A hinged rear guard on a casting machine needs an upright to hang from.

- Datum: the top edge of the machine's rear wall, heights measured from there.
- In the wall are two M8 threads, one above the other, 35 and 115 mm below the datum.
- The guard's skin stands 30 mm off the wall's outer face. Its two hinges are centred 95 and 470 mm above the datum and are welded on.
- A safety switch sits on the side facing the machine, with two 4.2 mm tapping screws 78 mm apart, centred 470 mm up.
- The guard weighs about 6 kg and is 515 mm wide. It swings open past 90°.
- The M8 screws must be reachable from behind the machine.
- 100 a year.

The 30 mm between wall and guard is just the depth of a standard square tube, so the post is 30 × 30 × 2 mm S235, sawn to 745 mm. It reaches from 140 mm below the wall's edge to 605 mm above it.

The guard's weight acts about 260 mm from the hinges and gives 15 N m. With its rounded corners the tube's section modulus is 1,810 mm³, but only about 1,100 mm³ at the screw holes when the guard stands open, so it sees about 14 MPa there.

Two M8 screws hold the post, 80 mm apart. Clamping through the whole tube would squash its walls, so the heads sit inside, on the wall that touches the machine. In the opposite wall 15 mm holes let the 13 mm heads and the key through from behind.

Two 3.2 mm pilot holes take the switch's screws. Everything is drilled before the hinges are welded on and the post is powder coated.

The part in build123d (millimetres):

```python
"""Guard post. z = 0 is its lower end, 140 mm below the wall's top edge; the wall is on the -y side."""

from build123d import *

def pm(size):
    return (-size, size)


def about(middle, size):
    return (middle - size / 2, middle + size / 2)


def grid(first, second):
    return [(a, b) for a in first for b in second]


CLEAR = {4: 4.5, 5: 5.5, 6: 6.6, 8: 9, 10: 11, 12: 13.5, 16: 17.5}  # ISO 273
PILOT = 3.2  # for a 4.2 tapping screw
THIN_WALL = 2
GUARD_POST = 30
GUARD_POST_BOLT_Z = (25, 105)
GUARD_POST_ACCESS = 15
GUARD_SWITCH_Z = 610
GUARD_SWITCH_SCREW_Z = about(GUARD_SWITCH_Z, 78)
ADD = Mode.ADD
CUT = Mode.SUBTRACT
ALONG = {"x": (1, 0, 0), "y": (0, 1, 0), "z": (0, 0, 1)}
MIDDLE = [(0, 0)]


def across(axis, at):
    return {"x": Plane.YZ.offset(at), "y": Plane.XZ.offset(-at), "z": Plane.XY.offset(at)}[axis]


def outline(corners):
    """A closed outline; a third number at a corner is its radius."""
    with BuildSketch() as sketch:
        turning = sum(a[0] * b[1] - b[0] * a[1] for a, b in zip(corners, [*corners[1:], corners[0]]))
        Polygon(*[c[:2] for c in (corners if turning > 0 else corners[::-1])], align=None)
        for c in corners:
            if len(c) > 2:
                fillet(sketch.vertices().sort_by_distance((*c[:2], 0))[0], c[2])
    return sketch.sketch


def oblong(a, b, r=0):
    return outline([(*c, r) if r else c for c in ((a[0], b[0]), (a[1], b[0]), (a[1], b[1]), (a[0], b[1]))])


def prism(axis, sketch, span, mode=ADD, frame=Location()):
    extrude(frame * (across(axis, min(span)) * sketch), max(span) - min(span), dir=(frame * Pos(ALONG[axis])).position - frame.position, mode=mode)


def boss(axis, d, span, places=MIDDLE, mode=ADD, frame=Location()):
    with BuildSketch() as sketch:
        with Locations(*places):
            Circle(d / 2)
    prism(axis, sketch.sketch, span, mode, frame)


def drill(axis, d, span, places=MIDDLE, frame=Location()):
    boss(axis, d, span, places, CUT, frame)


def hollow(axis, w, h, wall, span):
    """Rectangular tube."""
    prism(axis, oblong(pm(w / 2), pm(h / 2), 2 * wall), span)
    prism(axis, oblong(pm(w / 2 - wall), pm(h / 2 - wall), wall), span, CUT)


with BuildPart() as part:
    hollow("z", GUARD_POST, GUARD_POST, THIN_WALL, (0, 745))
    drill("y", CLEAR[8], (-GUARD_POST, 0), grid([0], GUARD_POST_BOLT_Z))
    drill("y", GUARD_POST_ACCESS, (0, GUARD_POST), grid([0], GUARD_POST_BOLT_Z))
    drill("y", PILOT, (-GUARD_POST, 0), grid([0], GUARD_SWITCH_SCREW_Z))

result = part.part
```
